Please design the lid that closes the servo's gear train and carries its mounting ears. Heights count from the case's underside, x from the body's centre.

It sits on a 39.75 x 19.75 seam at 27.3, over a locating rim 0.8 high. The rim's outside has a radius of 8.9 round x = -10, runs straight along y = ±8.9 to x = 18.8, and steps in round the two far screws at a radius of 2.05. The ears rest on a panel at that same height and take M4 screws at x = -24.7 and 24.8, y = ±5; 60 overall is allowed.

At x = -10 it holds a 10 x 2.5 bearing from 36.5 to 39, loaded with 160 N sideways; the 6 mm shaft passes out, and horns start at 40.65. Press-in bushes 4.04 across and 1.8 long, with a knurl whose crests bite 0.2 more into the plastic, sit at x = 1 and 10.15, undersides at 36, with up to 170 N on the first. The largest wheel is 17.3 across, on the output axis, from 29.1 to 33.1.

Four 2 mm tapping screws come up at (±17.55, ±7.55), tips at 33.3. A label 8.8 long, 13.3 wide and 0.1 thick lies flush in the roof, centred at x = 7.5. We need 30,000 a year for dry rooms.

The lid has to hold three shaft seats in line and still take panel screws, so I mould it in one piece from PA6-GF30.

The gear room has a radius of 8.95 mm round the output axis. That clears the largest wheel by about 0.3 mm and leaves a 0.9 mm side wall.

The bearing's top lies at 39, above the 38.8 mm roof. A conical boss 1.3 mm high covers it and stays below the horn. Inside, a ring with a 1.1 mm wall surrounds the bearing, and a relief keeps the roof off its inner ring. The shaft hole is 6.3 mm.

Both bushes sit in 6 mm bosses under the roof. The screws cut their own thread in 1.7 mm pilot holes and reach 6 mm in, so no inserts are needed.

The ears are 2.7 mm thick and 54 mm overall, with 4.5 mm holes slotted open to the ends.

CAD program (CadQuery, mm):

```python
"""Top cover."""

import math
import cadquery as cq

CASE_L, CASE_W, CASE_H = 40.1, 20.1, 38.8
CORNER_R = 1.2
DRAFT, BOSS_DRAFT = 0.5, 1
LOW_SEAM, TOP_SEAM = 7.2, 27.3
TOP_L, TOP_W = (size - 2 * (TOP_SEAM - LOW_SEAM) * math.tan(math.radians(DRAFT)) for size in (CASE_L, CASE_W))
WALL = 1.1
SNUG = 0.02
LEAD_IN = 0.3
MESH_3 = (0.3, 12, 49, 2.0, 0.4, 0.02)  # second to third gear
MESH_4 = (0.4, 13, 42, 4.0, 0.4, 0.02)  # third gear to output


def centres(mesh):
    return mesh[0] * (mesh[1] + mesh[2]) / 2


OUTPUT_X = -10
CENTRE_X = OUTPUT_X + centres(MESH_4)
FAR_X = CENTRE_X + centres(MESH_3)
SHOULDER_NEAR, SHOULDER_PEAK, SHOULDER_FAR = 34.7, 37.2, 34.4
SHOULDER_R, EDGE_R = 0.4, 0.3
NOSE_X, NOSE_R = -9.4, 8.8
RIDGE_X, RIDGE_HALF = 12.8, 8.15  # where the far slope begins
PLATEAU_LEAN, SLOPE_ANGLE, SLOPE_R = 18, 39, 0.8
BOSS_D, BOSS_TOP_D, BOSS_H = 13.5, 12.4, 1.3
SHAFT_HOLE_D = 6.3
TAB_L, TAB_W, TAB_TOP, TAB_R = 54, 18.9, 30, 1.5  # the tabs stand back from the cover's sides
TAB_EDGE_R, TAB_ROOT_R = 0.15, 0.2
MOUNT_D, MOUNT_SLOT = 4.5, 2.6  # standard servo mounting pattern, 49.5 x 10
MOUNT_XS, MOUNT_PITCH = (OUTPUT_X - 14.7, OUTPUT_X + 34.8), 10
LABEL_X, LABEL_L, LABEL_W, LABEL_R, LABEL_T = 7.5, 8.8, 13.3, 0.5, 0.1
LABEL_PLAY = 0.1
GATE_X, GATE_D, GATE_DEPTH = 5, 2.6, 0.25
GEAR_ROOM_R, GEAR_ROOM_END = 8.95, 18.85
ROOF, SKIN, ROOM_CORNER_R = 1.1, 1, 0.4
SCREW_L = 32
SCREW_X, SCREW_Y = CASE_L / 2 - 2.5, CASE_W / 2 - 2.5
SCREWS = [(sx * SCREW_X, sy * SCREW_Y) for sx in (-1, 1) for sy in (-1, 1)]
PILOT_D = 1.7
PILOT_EXTRA = 0.6
COLUMN_R = 2
RELIEF_H = 1.3
GREASE_GAP, END_PLAY = 0.05, 0.25  # under each gear, and in all on each axis
TRAIN_TOP = 35.8
BUSH_D, BUSH_L, BUSH_PROUD, BUSH_BOSS_D = 4, 1.8, 0.2, 6
TOP_BUSH_Z = TRAIN_TOP - GREASE_GAP + END_PLAY
SPLINE_TOP = 44.25
UPPER_BEARING = (6, 10, 2.5, 0.45)  # MR106: 160 N at stall, of a static rating of 218
UPPER_BEARING_Z = 36.5
RING_RELIEF = 0.25
UPPER_RELIEF_D = 8.8


def level(z, x=0):
    return cq.Workplane("XY", origin=(x, 0, z))


def tan(degrees):
    return math.tan(math.radians(degrees))


def rounded_rectangle(length, width, radius):
    return cq.Sketch().rect(length, width).vertices().fillet(radius)


def gear_room_plan():
    """Inside of the top cover: round about the output wheel, with screw columns at the far end."""
    r = ROOM_CORNER_R
    column_x, column_y = SCREW_X - COLUMN_R, SCREW_Y - COLUMN_R
    return (
        level(TOP_SEAM)
        .moveTo(OUTPUT_X, -GEAR_ROOM_R)
        .lineTo(column_x - r, -GEAR_ROOM_R)
        .tangentArcPoint((r, r))
        .lineTo(column_x, -SCREW_Y)
        .tangentArcPoint((COLUMN_R, COLUMN_R))
        .lineTo(GEAR_ROOM_END - r, -column_y)
        .tangentArcPoint((r, r))
        .lineTo(GEAR_ROOM_END, column_y - r)
        .tangentArcPoint((-r, r))
        .lineTo(SCREW_X, column_y)
        .tangentArcPoint((-COLUMN_R, COLUMN_R))
        .lineTo(column_x, GEAR_ROOM_R - r)
        .tangentArcPoint((-r, r))
        .lineTo(OUTPUT_X, GEAR_ROOM_R)
        .threePointArc((OUTPUT_X - GEAR_ROOM_R, 0), (OUTPUT_X, -GEAR_ROOM_R))
        .close()
    )


def plateau(inset, top):
    """The raised part of the top cover, with its round nose and its sloped far end."""
    foot = TOP_SEAM
    grow = (CASE_H - foot) * tan(PLATEAU_LEAN) - inset
    side_r = (RIDGE_X - NOSE_X) ** 2 / (2 * (NOSE_R - RIDGE_HALF))
    end_x = CASE_L

    def side_y(x):
        return NOSE_R - side_r + math.sqrt((side_r + grow) ** 2 - (x - NOSE_X) ** 2)

    slope = cq.Plane(origin=(RIDGE_X, 0, CASE_H), xDir=(0, 1, 0), normal=(tan(SLOPE_ANGLE), 0, 1))
    above = cq.Workplane(slope).workplane(offset=-inset).rect(100, 100).extrude(50)
    body = (
        level(foot)
        .moveTo(end_x, side_y(end_x))
        .threePointArc((RIDGE_X, side_y(RIDGE_X)), (NOSE_X, NOSE_R + grow))
        .threePointArc((NOSE_X - NOSE_R - grow, 0), (NOSE_X, -NOSE_R - grow))
        .threePointArc((RIDGE_X, -side_y(RIDGE_X)), (end_x, -side_y(end_x)))
        .close()
        .extrude(top - foot, taper=PLATEAU_LEAN)
        .cut(above)
    )
    body = body.faces(cq.selectors.ParallelDirSelector(slope.zDir)).edges(">Y or <Y").fillet(SLOPE_R)
    return body.faces(">Z").edges().fillet(EDGE_R)


def top_skin():
    """The outside of the top cover as one solid."""
    near, peak, far = (-CASE_L / 2, SHOULDER_NEAR), (OUTPUT_X, SHOULDER_PEAK), (CASE_L / 2, SHOULDER_FAR)
    drop = peak[1] - far[1]
    far_r = ((far[0] - peak[0]) ** 2 + drop**2) / (2 * drop)
    shoulders = (
        cq.Workplane("XZ")
        .moveTo(near[0], 0)
        .lineTo(far[0], 0)
        .lineTo(*far)
        .threePointArc((0, peak[1] - far_r + math.sqrt(far_r**2 - peak[0] ** 2)), peak)
        .tangentArcPoint(near, relative=False)
        .close()
        .extrude(CASE_W, both=True)
    )
    skin = (
        level(TOP_SEAM)
        .placeSketch(rounded_rectangle(TOP_L, TOP_W, CORNER_R))
        .extrude(CASE_H - TOP_SEAM, taper=DRAFT)
        .intersect(shoulders)
    )
    skin = (
        skin.edges()
        .filter(
            lambda e: e.BoundingBox().zmin > TAB_TOP
            and not (abs(e.Center().x - OUTPUT_X) + abs(e.Center().y) < 0.01)
        )
        .fillet(SHOULDER_R)
    )

    bounds = (
        level(TAB_TOP)
        .placeSketch(rounded_rectangle(TOP_L - 2 * EDGE_R, TOP_W - 2 * EDGE_R, CORNER_R))
        .extrude(CASE_H)
    )
    skin = skin.union(plateau(0, CASE_H).intersect(bounds))
    skin = skin.union(
        cq.Workplane(obj=cq.Solid.makeCone(BOSS_D / 2, BOSS_TOP_D / 2, BOSS_H, pnt=cq.Vector(OUTPUT_X, 0, CASE_H)))
    )
    skin = skin.edges(">Z").fillet(EDGE_R / 2)

    mounts = [(x, y) for x in MOUNT_XS for y in (-MOUNT_PITCH / 2, MOUNT_PITCH / 2)]
    tab_plan = (
        rounded_rectangle(TAB_L, TAB_W, TAB_R)
        .push(mounts)
        .circle(MOUNT_D / 2, mode="s")
        .push([(x + math.copysign(MOUNT_D / 2, x), y) for x, y in mounts])
        .rect(MOUNT_D, MOUNT_SLOT, mode="s")
        .clean()
    )
    tabs = level(TOP_SEAM).placeSketch(tab_plan).extrude(TAB_TOP - TOP_SEAM, taper=DRAFT)
    tabs = tabs.faces(">Z").edges().fillet(TAB_EDGE_R)
    skin = skin.union(tabs)
    skin = (
        skin.edges()
        .filter(
            lambda e: abs(e.Center().z - TAB_TOP) + abs(e.Center().y) < 0.01
            and abs(e.Center().x) < CASE_L / 2
        )
        .fillet(TAB_ROOT_R)
    )

    label = (
        level(CASE_H, LABEL_X)
        .placeSketch(rounded_rectangle(LABEL_L + 2 * LABEL_PLAY, LABEL_W + 2 * LABEL_PLAY, LABEL_R + LABEL_PLAY))
        .extrude(-LABEL_T)
    )
    gate = cq.Solid.makeCone(
        GATE_D / 2 - GATE_DEPTH, GATE_D / 2, GATE_DEPTH, pnt=cq.Vector(GATE_X, 0, CASE_H - LABEL_T - GATE_DEPTH)
    )
    return skin.cut(label).cut(cq.Workplane(obj=gate))


def seat(d, mouth, floor, lead_in=LEAD_IN):
    """Half section of a blind round seat with a lead-in at its mouth."""
    way = math.copysign(1, floor - mouth)
    return [(0, mouth), (d / 2 + lead_in, mouth), (d / 2, mouth + way * lead_in), (d / 2, floor), (0, floor)]


def turned(points, x=0, y=0):
    """A round solid from its half section, upright at x, y."""
    return cq.Workplane("XZ", origin=(x, y, 0)).polyline(points).close().revolve(360, (0, 0, 0), (0, 1, 0))


ceiling = CASE_H - ROOF
gear_room = gear_room_plan().extrude(CASE_H - TOP_SEAM, taper=DRAFT).intersect(plateau(SKIN, ceiling))
cover = top_skin().cut(gear_room)

# bearing ring and bush bosses
mouth = TOP_BUSH_Z + BUSH_PROUD
for x, r in ((OUTPUT_X, UPPER_BEARING[1] / 2 + WALL), (CENTRE_X, BUSH_BOSS_D / 2), (FAR_X, BUSH_BOSS_D / 2)):
    boss = cq.Solid.makeCone(
        r - (ceiling - mouth) * tan(BOSS_DRAFT), r, ceiling - mouth, pnt=cq.Vector(x, 0, mouth)
    )
    cover = cover.union(cq.Workplane(obj=boss))

_, bearing_d, bearing_w, _ = UPPER_BEARING
shoulder, relief_r = UPPER_BEARING_Z + bearing_w, UPPER_RELIEF_D / 2
bearing_seat = seat(bearing_d - SNUG, mouth, shoulder)[:-1] + [
    (relief_r, shoulder),
    (relief_r, shoulder + RING_RELIEF),
    (SHAFT_HOLE_D / 2, shoulder + RING_RELIEF),
    (SHAFT_HOLE_D / 2, SPLINE_TOP),
    (0, SPLINE_TOP),
]
cover = cover.cut(turned(bearing_seat, OUTPUT_X))
for x in (CENTRE_X, FAR_X):
    cover = cover.cut(turned(seat(BUSH_D, mouth, TOP_BUSH_Z + BUSH_L, LEAD_IN / 2), x))
for x, y in SCREWS:  # pilot holes
    cover = cover.cut(turned(seat(PILOT_D, TOP_SEAM, RELIEF_H + SCREW_L + PILOT_EXTRA, LEAD_IN / 2), x, y))

result = cover
```
